- Clamps the earth-electrode wire to the neutral bar of an outdoor meter box.
- Datum: the axis of an M6 stud, at the bar's front face.
- Bar: tinned copper, 4 mm thick, flat against the box's steel back. Its lower edge is 12.5 mm below the datum.
- Stud: stands 14.5 mm out of the bar; a 14 mm washer and a nut go on from the front.
- Wire: 12 to 2 AWG, up to about 7.4 mm across, pushed in from below, square to the bar.
- Clamping: an M8 set screw, driven from the front. Its torque tries to turn the part on the stud.
- Beside it: a neutral cable lug starts 16 mm to the right of the datum.
- Damp air, -30 to 60 °C.
- 20,000 a year.

A single stud holds the lug, so something else must stop it turning as the wire is tightened. Its body reaches down past the bar's lower edge as a heel, with 0.2 mm of play. The heel is 3 mm deep on a 4 mm bar, so it catches the edge but stays 1 mm off the box's back and lets the tang sit flat.

Tang, heel and body form one section, extruded in 6061-T6 and sawn 17 mm wide. That puts its side 8.5 mm from the stud's axis, 7.5 mm short of the neighbouring lug. It is then bored, drilled, tapped and tinned, because it sits on copper in damp air.

- **Tang:** 3 mm thick with a 6.6 mm hole. The body starts 11 mm from the stud's axis, clear of the 14 mm washer.
- **Bore:** 10 mm, for wire up to 7.4 mm, with 3.5 mm of metal at each side.
- **Body:** 24 mm high above the bar, which leaves 8.5 mm of M8 thread over the bore, about one diameter.

The part in FreeCAD (millimetres):

```python
"""Ground lug. Set-screw lug; its heel hooks over the neutral bar's lower edge, so that it can't turn.
The origin is the brief's datum; x runs down, y to the right and z out to the front."""

import FreeCAD as App
import Part
from FreeCAD import Vector

M6_HOLE = 6.6
BAR_W = 25
HEEL_X = BAR_W / 2 + 0.2
GROUND_W, GROUND_H, GROUND_TANG, GROUND_END, GROUND_BODY = 17, 24, 3, 8, (11, 26)
GROUND_BORE = 10
GROUND_BORE_Z = 10.5
GROUND_SCREW_D = 8
GROUND_SCREW_X = sum(GROUND_BODY) / 2


def ground_section():
    near, far = GROUND_BODY
    return [(-GROUND_END, 0), (HEEL_X, 0), (HEEL_X, -GROUND_TANG), (far, -GROUND_TANG), (far, GROUND_H - 2), (far - 2, GROUND_H),
            (near + 2, GROUND_H), (near, GROUND_H - 2), (near, GROUND_TANG + 2), (near - 2, GROUND_TANG), (-GROUND_END, GROUND_TANG)]


near, far = GROUND_BODY
points = [Vector(x, -GROUND_W / 2, z) for x, z in ground_section()]
profile = Part.Face(Part.makePolygon(points + points[:1]))
lug = profile.extrude(Vector(0, GROUND_W, 0))

hole = Part.makeCylinder(M6_HOLE / 2, GROUND_TANG + 2, Vector(0, 0, -1))
bore = Part.makeCylinder(GROUND_BORE / 2, far - near, Vector(near, 0, GROUND_BORE_Z), Vector(1, 0, 0))
screw = Part.makeCylinder(GROUND_SCREW_D / 2, GROUND_H, Vector(GROUND_SCREW_X, 0, GROUND_BORE_Z))
lug = lug.cut(hole).cut(bore).cut(screw)

result = lug.removeSplitter()
Part.show(result)
```
